Two neighbouring breaker handles must switch as one.

- The handles stand 12.7 mm apart, middle to middle, and are 8.2 mm wide, which leaves 4.5 mm between them.
- Each has a 3.6 mm cross hole on a common axis, 4 mm behind its tip. Measured square to the lever, the handle is 6.8 mm high at the hole and 6.0 mm at the tip.
- The legs of another tie pass 11.6 mm either side of the middle and move independently.
- A finger gives up to 40 N, up or down, and should find a broad surface to push.
- The joint must not rack, and may turn on the holes' axis by 15 degrees at most.
- Indoor use; 300,000 pieces a year.

The 4.5 mm gap takes a web 4.3 mm wide with a tab on each side. The tabs are 3.35 mm wide, 1.2 mm thick and 6.5 mm long; across the corners they measure 3.56 mm, a close fit in the 3.6 mm holes.

Tabs alone could turn in round holes. So the web folds forward into two flanges, one above and one below the handles, with 7.2 mm between them. They lie a few tenths of a millimetre off the handles' sides and stop the tie after about 10 degrees of turn. They also give the finger a bowed surface 16.6 mm wide, which stays 3.3 mm clear of the other tie on each side.

With 20 N a side acting halfway along, a tab sees 20 × 3.25 / 2.24 = 29 MPa, so plain mild steel is enough. A progressive die cuts and folds it from one thickness, and it is then blackened.

CAD program (FreeCAD, mm):

```python
"""Inner tie. A web with a tab in each inner handle, and a bowed flange above and below them."""

import math

import FreeCAD as App
import Part
from FreeCAD import Vector

PITCH = 12.7
PLAY = 0.1
HEAD_HALF = 4.1
TIE_T = 1.2
TIE_R = 0.8
TAB_W, TAB_L = 3.35, 6.5  # the corners of a tie's tabs just fill the handles' holes, so that it cannot rack


def profile(corners):
    """A polygon with round corners: each corner is (point, radius), with radius 0 for a sharp one."""
    arcs = []
    for i, (p, r) in enumerate(corners):
        if r == 0:
            arcs.append((p, p, p))
            continue
        u = (corners[i - 1][0] - p).normalize()
        v = (corners[(i + 1) % len(corners)][0] - p).normalize()
        angle = u.getAngle(v) / 2
        reach = r / math.tan(angle)
        middle = p + (u + v).normalize() * (r / math.sin(angle) - r)
        arcs.append((p + u * reach, middle, p + v * reach))

    edges = []
    for i, (start, middle, end) in enumerate(arcs):
        if corners[i][1] > 0:
            edges.append(Part.Arc(start, middle, end).toShape())
        edges.append(Part.LineSegment(end, arcs[(i + 1) % len(arcs)][0]).toShape())
    return Part.Face(Part.Wire(edges))


def strip(length, half, z):
    """The section of a bent strip about its middle line."""
    t = TIE_T / 2
    return profile([
        (Vector(length, half + t, z), 0),
        (Vector(-t, half + t, z), TIE_R + TIE_T),
        (Vector(-t, -half - t, z), TIE_R + TIE_T),
        (Vector(length, -half - t, z), 0),
        (Vector(length, -half + t, z), 0),
        (Vector(t, -half + t, z), TIE_R),
        (Vector(t, half - t, z), TIE_R),
        (Vector(length, half - t, z), 0),
    ])


web, half, root, wide = PITCH / 2 - HEAD_HALF - PLAY, 4.2, TIE_R + TIE_T / 2, 8.3
flange = profile([
    (Vector(root, 0, wide), 0.3),
    (Vector(3.6, 0, wide), 1),
    (Vector(6.2, 0, 0), 20),
    (Vector(3.6, 0, -wide), 1),
    (Vector(root, 0, -wide), 0.3),
]).extrude(Vector(0, TIE_T, 0))

tie = strip(2, half, -web).extrude(Vector(0, 0, 2 * web))
tabs = profile([
    (Vector(-TIE_T / 2, y, z), 0.5)
    for y, z in [(-TAB_W / 2, -web - TAB_L), (TAB_W / 2, -web - TAB_L),
                 (TAB_W / 2, web + TAB_L), (-TAB_W / 2, web + TAB_L)]
]).extrude(Vector(TIE_T, 0, 0))
tie = tie.fuse(tabs).removeSplitter()
for side in (-1, 1):
    tie = tie.fuse(flange.translated(Vector(0, side * half - TIE_T / 2, 0))).removeSplitter()

result = tie
Part.show(result)
```
